In a flat outer-rotor motor, this part carries the magnet ring and drives a sun gear. Heights are in mm from the magnet ring's rear face, positive away from the stator.

- Magnet ring: bore 84.2, outside 87, from -12.2 to 0; to be held concentric. Magnets line its bore up to -3.2.
- Sun gear: 5 mm shank from -5.4 to +4.8, with a 2 mm cross pin, 10 long, at -3.2.
- Rear bearing 12 x 18 x 4, from +4.6 to +8.6. It must not be pinched endways.
- Encoder magnet, 6 x 2.5, on the axis, its face at +8.8.
- Keep clear of the windings (to -1.2, within 78.2 diameter), a fixed tube (59 diameter, to +0.7), a turning cap (47 diameter outside, 20 bore, to +1.4) and the rear wall (at +5.4 within 71 diameter, sloping to +2.8 at 79 and beyond).
- Torque: 2 N m at peak, 3.7 N m in a crash. Speed: 2,200 rpm.
- Low inertia, since the wearer pushes the motor back.
- Twenty a year.

Inertia counts here, so the hub is 7075 aluminium and mostly air. Six spokes, 6 mm wide and at least 1.6 mm thick, join nose and rim. If each took its sixth of 3.7 N m as a plain lever, it would see 617 / 9.6 = 64 MPa, far below yield.

Journal, bore and magnet seat are turned in one chucking, which keeps the magnet ring true to the bearing. The hollow and the spokes are milled. The ring slides over a spigot of 84.16 mm, is bonded there and rests against a thin flange.

Underneath, the web is recessed to 61 mm diameter, so it passes the tube by 1 mm all round and the cap by 0.5 mm in height. The shoulder ends 0.15 mm short of the bearing, which leaves it end float. An 11 mm nose gives the cross pin its full 10 mm. The pin carries 3.7 N m / 2.5 mm = 1.5 kN in double shear. The encoder magnet lies flush in a pocket in the journal's end.

CAD program (OpenSCAD, mm):

```openscad
// Rotor hub. The magnet ring's rear face, zero in the brief, lies at z = 21.2 here; z also runs away from the stator.

$fn = 192;

ROTOR_BEARING = [12, 18, 4];  // 6701
ROTOR_BEARING_Z = 25.8;
BEARING_FIT = 0.01;
SUN_SHANK = 5;
SUN_TO = 15.8;
CROSS_PIN_Z = 18;
CROSS_PIN_D = 2;
ROTOR_D = 87;
IRON_BORE = 84.2;
ROTOR_END = 21.2;
HUB_NOSE = 11;
HUB_SHOULDER = 13.6;
HUB_RIM_BORE = 80.6;
HUB_RIM_Z = 19.3;
HUB_WELL = 61;
HUB_WEB = 23.1;
HUB_BACK = 24.7;
HUB_CONE = 62;
END_FLOAT = 0.15;  // the rotor's shoulders never pinch its bearings
SPOKES = 6;
SPOKE_W = 6;
WINDOW_RADII = [12, 38];
WINDOW_R = 3;
MAGNET_D = 6;  // diametric, for the encoder
MAGNET_T = 2.5;
MAGNET_FACE = 30;

CHAMFER = 0.3;
HUB_SEAT = IRON_BORE - 0.04;
BEARING_SEAT = ROTOR_BEARING[0] + BEARING_FIT;

// Corners are (diameter, z)
HUB_OUTSIDE = [
    [HUB_SEAT - 2 * CHAMFER, HUB_RIM_Z],
    [HUB_SEAT, HUB_RIM_Z + CHAMFER],
    [HUB_SEAT, ROTOR_END],
    [ROTOR_D, ROTOR_END],
    [ROTOR_D, ROTOR_END + 0.6],
    [HUB_CONE, HUB_BACK],
    [HUB_SHOULDER, HUB_BACK],
    [HUB_SHOULDER, ROTOR_BEARING_Z - END_FLOAT],
    [BEARING_SEAT, ROTOR_BEARING_Z - END_FLOAT],
    [BEARING_SEAT, MAGNET_FACE - CHAMFER],
    [BEARING_SEAT - 2 * CHAMFER, MAGNET_FACE]
];
HUB_BORE = [
    [MAGNET_D + 0.05, MAGNET_FACE],
    [MAGNET_D + 0.05, MAGNET_FACE - MAGNET_T],
    [SUN_SHANK, MAGNET_FACE - MAGNET_T],
    [SUN_SHANK, SUN_TO]
];
HUB_INSIDE = [
    [HUB_NOSE, SUN_TO],
    [HUB_NOSE, HUB_WEB],
    [HUB_WELL, HUB_WEB],
    [HUB_WELL, ROTOR_END],
    [HUB_RIM_BORE, ROTOR_END],
    [HUB_RIM_BORE, HUB_RIM_Z]
];

module turned(corners) {
    rotate_extrude()
        polygon([for (c = corners) [c[0] / 2, c[1]]]);
}

module hub_windows() {
    offset(r = WINDOW_R)
        offset(delta = -WINDOW_R)
            difference() {
                circle(WINDOW_RADII[1]);
                circle(WINDOW_RADII[0]);
                for (k = [0 : SPOKES - 1])
                    rotate(k * 360 / SPOKES)
                        translate([0, -SPOKE_W / 2])
                            square([ROTOR_D / 2, SPOKE_W]);
            }
}

module hub() {
    difference() {
        turned(concat(HUB_OUTSIDE, HUB_BORE, HUB_INSIDE));
        linear_extrude(MAGNET_FACE)
            hub_windows();
        translate([0, 0, CROSS_PIN_Z])
            rotate([0, 90, 0])
                cylinder(d = CROSS_PIN_D, h = HUB_NOSE + 1, center = true);
    }
}

hub();
```
